Under a floor robot, this part closes the belly ahead of the left wheel and carries the wheel's swinging arm. Coordinates are mm left, ahead and up from the robot's centre on the floor: the opening runs from 67.6 left to the rim (radius 150 about a point 1.7 behind the centre) and up to 65.1 ahead, its rear edge stepping round the wheel from 20.2 to 32.4, 42 and 45.6 ahead at 93.2, 112.4 and 133 left; the belly is 10 high, rises outside radius 128.5, steps to 18 beyond 140 and hollows round (95, 90); bosses for 2.2 mm tapping screws with 4.2 mm heads at (74.7, 58.5), (87.4, 25.6) and (133.6, 54.6) end 22 high. The arm, 105.3 to 128 left, turns on a 3 mm pin 47 ahead and 20.5 up, must stop at 28 degrees of drop, where its underside is 14 to 15 high just behind the pin, and loads the pin with up to 30 N at 103.5 left. 200,000 a year.

Putting the pivot on the cover makes arm and cover one unit that can be built on the bench. It is moulded in ABS, as a 2 mm plate that follows the belly, including the step at the rim and the edge of the hollow.

Two lugs hold the pin on either side of the arm. The inner one, 3.7 mm thick, stands almost in line with the load and takes nearly all of it: 30 / (3 × 3.7) = 2.7 MPa, which ABS bears. Both holes are 2.96 mm, in line, so one side core forms them.

Three posts rise to the chassis' bosses, with the screw heads sunk from below. The outer head sits higher, because the belly is higher there. Ribs about 1.4 mm thick stiffen the plate between posts and lugs.

A low block behind the pivot stops the arm, its top sloped to match the arm's underside. It stands only 2.6 to 4.6 mm behind the pin, which on the slope is a lever of 5 to 7 mm, so a pull on the wheel reaches it multiplied seven to ten times. That is why it is short and stubby.

The model, in FreeCAD:

```python
"""Left wheel cover. x is the robot's right, so the part lies at negative x; the sizes below are the right-hand cover's, which is mirrored at the end."""

import math
import FreeCAD as App
import Part
from FreeCAD import Vector

WALL = 2
DRAFT = 1
DEEP_DRAFT = 0.6  # on the posts, lugs and ribs, and on the rim
CLEAR = 2.5
HEAD_ROOM = 4.8
RIM_R, RIM_Y, RIM_Z = 150, -1.7, 33  # the robot's rim: its radius, its centre's y, and the height at which it has that radius
FLOOR_Z = 10
FLANGE_Z = 18
FLANGE_R = 140.5
BEVEL_R, BEVEL_RISE = 128.5, 0.26
BRUSH_AT, DISH_R, DISH_FLAT_R, DISH_Z = (95, 90), 34, 13, 19.5
WHEEL_Y = -3
WHEEL_R = 33
ARM_X = 113
ARM_DROP = 28
PIVOT, PIVOT_R, PIVOT_LUGS = (50, -12.5), 3.8, ((101, 105), (128.3, 132))
WHEEL_COVER = [(68, 20.6, 16), (92.8, 20.6), (92.8, 32.8), (112, 32.8), (112, 42.4), (132.7, 42.4), (136, 46), (150, 46), (150, 64.7), (68, 64.7, 8)]
WHEEL_COVER_SCREWS, WHEEL_SEAT_Z = [(74.7, 58.5, 13.5), (87.4, 25.6, 13.5), (133.6, 54.6, 20)], 22  # x, y, height of the head's seat
WHEEL_COVER_RIBS = [(77, 131, 62.4, 63.7, 21), (102.3, 103.6, 34, 63, 18.4), (129.6, 131, 48, 63, 18.4), (86.8, 88.1, 27.4, 63, 17.8), (87, 103.6, 34, 35.3, 17.8)]  # x, x, y, y, top


def slope(angle):
    return math.tan(math.radians(angle))


def rect(x0, x1, y0, y1, r=0):
    return [(x0, y0, r), (x1, y0, r), (x1, y1, r), (x0, y1, r)]


def outline(points, z=0):
    """A closed anticlockwise outline through (x, y) or (x, y, corner radius); only outer corners are rounded."""
    spots, corners, edges = [Vector(p[0], p[1], z) for p in points], [], []
    for k, spot in enumerate(spots):
        if len(points[k]) > 2 and points[k][2]:
            r = points[k][2]
            a, b = (spot - spots[k - 1]).normalize(), (spots[(k + 1) % len(spots)] - spot).normalize()
            turn = a.getAngle(b)
            leg, rise = r * math.tan(turn / 2), r / math.cos(turn / 2) - r
            corners.append((spot - a * leg, spot + (b - a).normalize() * rise, spot + b * leg))
        else:
            corners.append((spot,))
    for here, onward in zip(corners, corners[1:] + corners[:1]):
        if len(here) == 3:
            edges.append(Part.Arc(*here).toShape())
        edges.append(Part.LineSegment(here[-1], onward[0]).toShape())
    return Part.Wire(edges)


def block(x0, x1, y0, y1, z0, z1, draft=DRAFT, r=0):
    """A block that has its size at z0 and narrows by the draft on the way to z1."""
    grow = -abs(z1 - z0) * slope(draft)
    end = rect(x0 - grow, x1 + grow, y0 - grow, y1 + grow, r + grow if r else 0)
    return Part.makeLoft([outline(rect(x0, x1, y0, y1, r), z0), outline(end, z1)], True, True)


def along_x(points, x0, x1):
    """A prism of an outline in (y, z)."""
    wire = Part.makePolygon([Vector(x0, y, z) for y, z in points + points[:1]])
    return Part.Face(wire).extrude(Vector(x1 - x0, 0, 0))


def post(at, d, z0, z1, draft=DRAFT):
    """A round boss, or the core of a hole: d across at z0, narrowing to z1."""
    high = abs(z1 - z0)
    return Part.makeCone(d / 2, d / 2 - high * slope(draft), high, Vector(at[0], at[1], z0), Vector(0, 0, math.copysign(1, z1 - z0)))


def turned(profile, at=(0, 0)):
    """A profile of (r, z) revolved about the upright through at."""
    wire = Part.makePolygon([Vector(r, 0, z) for r, z in profile + profile[:1]])
    solid = Part.Face(wire).revolve(Vector(0, 0, 0), Vector(0, 0, 1), 360)
    return solid.translated(Vector(at[0], at[1], 0))


def bore(at, d, x0, x1, lead=0.3):
    """The core of a hole along x with a lead-in chamfer at its mouth x0."""
    y, z = at
    mouth = Part.makeCone(d / 2 + lead + 0.05, d / 2, lead + 0.05, Vector(x0 - 0.05, y, z), Vector(1, 0, 0))
    return mouth.fuse(Part.makeCylinder(d / 2, x1 - x0, Vector(x0, y, z), Vector(1, 0, 0)))


ARM_RING_R = 14.8
ARM_PIVOT = (WHEEL_Y + PIVOT[0], WHEEL_R + PIVOT[1])


def rim_wall(z0, z1):
    """The cone of the wall behind the bumper."""
    return post((0, RIM_Y), 2 * (RIM_R - (z0 - RIM_Z) * slope(DEEP_DRAFT)), z0, z1, DEEP_DRAFT)


def bevel(lift=0):
    """All that lies under the flat floor and its bevelled edge, raised by lift."""
    return turned([(0, -5), (175, -5), (175, FLOOR_Z + lift + (175 - BEVEL_R) * BEVEL_RISE), (BEVEL_R, FLOOR_Z + lift), (0, FLOOR_Z + lift)])


def dish(lift=0):
    """The hollow of the belly over a side brush."""
    return turned([(0, 1), (DISH_R + 8, 1), (DISH_R + 8, FLOOR_Z + lift - 8 * (DISH_Z - FLOOR_Z) / (DISH_R - DISH_FLAT_R)), (DISH_FLAT_R, DISH_Z + lift), (0, DISH_Z + lift)], BRUSH_AT)


def underside(lift=0):
    """All that lies under the robot's belly around the cover: floor, flange for the bumper's strip and the dish."""
    flange = turned([(FLANGE_R - 1.5 - lift, 0), (170, 0), (170, FLANGE_Z + lift), (FLANGE_R - 0.2 - lift, FLANGE_Z + lift)])
    return bevel(lift).multiFuse([flange, dish(lift)])


def arm_belly(y):
    """The height of the arm's lower edge at y when the wheel hangs free."""
    lean = math.asin((ARM_RING_R - PIVOT_R) / math.hypot(*PIVOT)) + math.atan2(PIVOT[1], PIVOT[0]) + math.radians(ARM_DROP)
    return ARM_PIVOT[1] - PIVOT_R / math.cos(lean) - (ARM_PIVOT[0] - y) * math.tan(lean)


def make_right_wheel_cover():
    y, z = ARM_PIVOT
    cover = Part.Face(outline(WHEEL_COVER, 5)).extrude(Vector(0, 0, WHEEL_SEAT_Z - 5))
    cover = cover.common(underside(WALL))
    added = [post((x, v), HEAD_ROOM + 2.4, WHEEL_SEAT_Z, FLOOR_Z, -DEEP_DRAFT) for x, v, _ in WHEEL_COVER_SCREWS]
    added += [block(x0 + 0.15, x1 - 0.15, y - 3.3, y + 3.3, z + 3.3, FLOOR_Z, -DEEP_DRAFT, 0.5) for x0, x1 in PIVOT_LUGS]
    added.append(along_x([(42.4, 9), (44.4, 9), (44.4, arm_belly(44.4)), (42.4, arm_belly(42.4))], ARM_X + 9, ARM_X + 13.5))  # the arm's stop when the wheel drops
    added += [block(*plan, top, FLOOR_Z, -DEEP_DRAFT) for *plan, top in WHEEL_COVER_RIBS]
    cover = cover.multiFuse(added)
    cover = cover.common(rim_wall(5, RIM_Z))
    cover = cover.cut(underside(0))
    for x, v, seat in WHEEL_COVER_SCREWS:
        cover = cover.cut(post((x, v), HEAD_ROOM - 0.2, seat, 9, -DRAFT))
        cover = cover.cut(post((x, v), CLEAR, seat, 25, -DRAFT))
    cover = cover.cut(bore(ARM_PIVOT, 2.96, PIVOT_LUGS[0][0] + 0.1, PIVOT_LUGS[1][1] + 0.2))
    return cover.removeSplitter()


piece = make_right_wheel_cover()

result = piece.mirror(Vector(0, 0, 0), Vector(1, 0, 0))
Part.show(result)
```
